This body is the base of a portable drill: a 45 W coil makes it grip steel plate with at least 6.5 kN, on a flat 100 mm wide and 190 mm long. From the middle of its front edge, with a top face 47 mm above the sole, it takes two M10 bolts of the arbor support at 15 mm, ±22; M6 housing screws at 51 mm, ±25, and 135 mm, 0; M5 switch screws at 99 and 115 mm, +24; an M3 rectifier screw at 90 mm, -27; an M4 earth screw at 120 mm, -17; an 8 mm sensing plunger at 107 mm, 0; and an 11 mm lead grommet at 107 mm, -28. The potted coil is 13.8 mm wide and 29 mm high in section and can be wound to any outline; 3,000 bodies a year work among chips and cutting fluid.

Grip comes from pole area, so the core is long: 42 mm wide with round ends 66 mm apart. At 1.6 T its 4,100 mm² pull 4.2 kN, and the outer pole adds 3.2 kN, or 7.4 kN in all. The body is mild steel S235, which carries flux well, in a block of 165 by 84 by 47 mm.

The coil's pocket is 14 mm wide and 30 mm deep, with round ends that a milling cutter leaves anyway. The 17 mm roof above it offers the core's flux about 4,500 mm² round its edge, so it is no bottleneck. The M6 holes end 3 mm short of the pocket. The deeper M10 holes stand in the front corners, outside the pocket's round end.

The side walls are only 7 mm thick, so the pull has to be measured. The sole is ground, because an air gap costs grip. The exposed faces are painted, and the rear face slopes, which leaves only 4 mm of wall behind the top of the pocket.

CAD program (FreeCAD, mm):

```python
"""Magnet body. The origin lies on the sole's plane, 28 mm in front of the middle of the front edge; x runs to the rear and z up."""

import FreeCAD as App
import Part
from FreeCAD import Vector

PITCH = {3: 0.5, 4: 0.7, 5: 0.8, 6: 1, 8: 1.25, 10: 1.5, 12: 1.75}
MAGNET_FRONT, MAGNET_REAR, MAGNET_H, MAGNET_SLOPE, MAGNET_R, HALF_W = 28, 193, 47, 14, 8, 42
COIL_X, COIL_SPAN, CORE_R, COIL_R, COIL_DEPTH = 112, 66, 21, 35, 30  # the poles pull 7.4 kN at 1.6 T in the core
LEAD_HOLE = (135, -28)
GROMMET_D = 11
RECTIFIER_AT = (118, -27)
MAGNET_EARTH = (148, -17)
PLUNGER_X = 135
PLUNGER_D = 8
SWITCH_FOOT_HOLES = [(-8, 24), (8, 24)]
FOOT_BOLTS = [(79, -25), (79, 25)]
REAR_SCREW = (163, 0)
BRACKET_BOLTS = [(43, -22), (43, 22)]


def holes(body, points, d, depth):
    for x, y in points:
        body = body.cut(Part.makeCylinder(d / 2, depth, Vector(x, y, MAGNET_H - depth)))
    return body


def tapped(body, points, d, depth):
    """Blind threads, drilled two pitches deeper."""
    body = holes(body, points, d, depth)
    return holes(body, points, d - PITCH[d], depth + 2 * PITCH[d])


def slot(r):
    x1, x2 = COIL_X - COIL_SPAN / 2, COIL_X + COIL_SPAN / 2
    outline = Part.Wire([
        Part.LineSegment(Vector(x1, -r, 0), Vector(x2, -r, 0)).toShape(),
        Part.Arc(Vector(x2, -r, 0), Vector(x2 + r, 0, 0), Vector(x2, r, 0)).toShape(),
        Part.LineSegment(Vector(x2, r, 0), Vector(x1, r, 0)).toShape(),
        Part.Arc(Vector(x1, r, 0), Vector(x1 - r, 0, 0), Vector(x1, -r, 0)).toShape(),
    ])
    return Part.Face(outline).extrude(Vector(0, 0, COIL_DEPTH))


profile = Part.makePolygon([
    Vector(MAGNET_FRONT, -HALF_W, 0),
    Vector(MAGNET_REAR, -HALF_W, 0),
    Vector(MAGNET_REAR, -HALF_W, 1),
    Vector(MAGNET_REAR - MAGNET_SLOPE, -HALF_W, MAGNET_H),
    Vector(MAGNET_FRONT, -HALF_W, MAGNET_H),
    Vector(MAGNET_FRONT, -HALF_W, 0),
])
magnet = Part.Face(profile).extrude(Vector(0, 2 * HALF_W, 0))
front_corners = [
    e for e in magnet.Edges
    if e.BoundBox.XMax < MAGNET_FRONT + 0.01 and e.BoundBox.ZLength > 1
]
magnet = magnet.makeFillet(MAGNET_R, front_corners)

coil = slot(COIL_R).cut(slot(CORE_R))
magnet = magnet.cut(coil)

magnet = holes(magnet, [LEAD_HOLE], GROMMET_D, MAGNET_H)
magnet = holes(magnet, [(PLUNGER_X, 0)], PLUNGER_D + 0.2, MAGNET_H)
magnet = tapped(magnet, BRACKET_BOLTS, 10, 18)
magnet = tapped(magnet, [*FOOT_BOLTS, REAR_SCREW], 6, 12)
magnet = tapped(magnet, [(PLUNGER_X + x, y) for x, y in SWITCH_FOOT_HOLES], 5, 10)
magnet = tapped(magnet, [RECTIFIER_AT], 3, 8)
magnet = tapped(magnet, [MAGNET_EARTH], 4, 9)

result = magnet
Part.show(result)
```
